A floor robot wipes with a dry cloth that its owner pulls off, washes and puts back. Two equal pieces hold it, one along the front and one along the rear of its carrier. That makes 120,000 a year.
- Carrier: flat ABS plate, 176 x 56 mm, corners R12, with two Ø3.4 holes on its long centre line, 57 mm either side of the middle.
- Cloth: microfibre of the plate's size, with a loop backing.
- The cloth presses on the floor with 0.9 N and is dragged in any direction; its leading edge must not roll under.
- Room between plate and cloth: 2 mm at most.
- Nothing stiff or sharp may show past the plate's edge.
- No tools for the owner, no screws in assembly.

The cloth already has loops, so the other half is hook tape: nylon, self-adhesive, die cut from the roll and stuck to the plate. It is 1.5 mm thick with the loops engaged.

The drag is under 1 N, so strength doesn't set the size; the edges do. Each strip is 160 x 20 mm and lies 1 mm inside a long edge of the plate, where a loose cloth would start to roll under. Its ends stop 8 mm short of the plate's ends. Corners of 2 mm stay 0.8 mm inside the plate's round corners and give the adhesive no sharp point from which to peel.

Between the two strips 14 mm stay bare. That saves tape and leaves the plate's holes open. A plain rectangle also nests on the roll with hardly any waste.

The part in CadQuery (millimetres):

```python
"""Hook patch."""

import cadquery as cq

PATCH_SIZE = (160, 20)
PATCH_T = 1.5

result = cq.Workplane("XY").rect(*PATCH_SIZE).extrude(PATCH_T).edges("|Z").fillet(2)
```
